- Carries one propeller of a small drone and takes its lift. Datum: the arm's parting plane, z up; mm.
- Two brass bushes, bore 1.5: z −4.5 to −3.0 and z 2.6 to 4.1.
- Between them a plastic crown gear, bore 1.40, hub from z −2.95 to 2.4, is pressed on and drives the shaft.
- Propeller: bore 1.35 from z 6.7 up to a closed end at z 10.8; it must pull off by hand.
- Below the lower bush is a hole 2.9 wide through the arm's floor, down to z −5.5.
- Bush, gear and propeller all go on from the top.
- Lift 0.3 N upward, torque up to 5 N mm, 15,800 rpm, greased once.
- 800,000 a year.

Lift pulls the shaft upward, so the simplest thrust bearing is a head that runs against the underside of the lower bush. It is 2.2 mm across and 0.5 mm high and stays inside the floor's hole. A head at one end of a thin wire part is cold heading work, which wastes little metal at 800,000 a year. Stainless steel 304 needs no plating.

The journals are ground to 1.46 mm, which gives 0.04 mm of play in the bushes. A knurled band from z −2 to 2 grips the gear. Rolling raises its crests, so they are ground to 1.46 mm with the journals: they then bite 0.06 mm into the gear, and the lower bush still slides over them.

Everything slides on from the top, so the propeller's seat must be slimmer than the gear's bore. Its knurl is 1.38 mm, which passes 1.40 mm and still bites 0.03 mm into the propeller. The tip is 1.3 mm across. Even if the whole peak torque passed through it, it would see 16 × 5 / (π × 1.3³) = 12 MPa, so strength does not decide the size. The whole shaft is 15.8 mm long.

CAD program (FreeCAD, mm):

```python
"""Rotor shaft. Its head takes the lift against the lower bush. Two knurled bands carry the crown gear (z -2 to 2) and the propeller (z 6.6 to 10); both are drawn plain, at the diameter over their crests. Head and journals run greased."""

import FreeCAD as App
import Part
from FreeCAD import Vector

WALL = 1.0
TIP_S = 44.1
TIP_R = 6.6
ROOT_R = 5.5
LOWER_ROWS = [(0, ROOT_R, 5.8, 1.6), (5, ROOT_R, 5.8, 1.6), (14, 5.2, 5.1, 3.6), (28, 5.2, 5.3, 3.6), (TIP_S, TIP_R, 5.5, 3.4)]  # x, half width, depth, corner
TIP_DEPTH = LOWER_ROWS[-1][2]
LOWER_BUSH_Z = WALL - TIP_DEPTH
SHAFT_HEAD_D = 2.2
SHAFT_HEAD_H = 0.5
SHAFT_D = 1.46
SHAFT_Z = (LOWER_BUSH_Z - SHAFT_HEAD_H, 10.8)
STUB_D, STUB_KNURL_D, STUB_KNURL_Z = 1.3, 1.38, (6.6, 10)  # the propeller's seat, slim enough to pass the crown gear and the bushes
HUB_Z = (5.6, 12.1)


def shaft_profile(journal_d=SHAFT_D):
    journal, head, (foot, tip) = journal_d / 2, SHAFT_HEAD_D / 2, SHAFT_Z
    return [(0, foot), (head - 0.15, foot), (head, foot + 0.15), (head, LOWER_BUSH_Z), (journal, LOWER_BUSH_Z), (journal, HUB_Z[0]),
            (STUB_KNURL_D / 2, STUB_KNURL_Z[0]), (STUB_KNURL_D / 2, STUB_KNURL_Z[1]), (STUB_D / 2, tip - 0.4), (STUB_D / 2 - 0.15, tip), (0, tip)]


points = [Vector(x, 0, z) for x, z in shaft_profile()]
profile = Part.Face(Part.makePolygon(points + [points[0]]))
shaft = profile.revolve(Vector(0, 0, 0), Vector(0, 0, 1), 360)

result = shaft
Part.show(result)
```
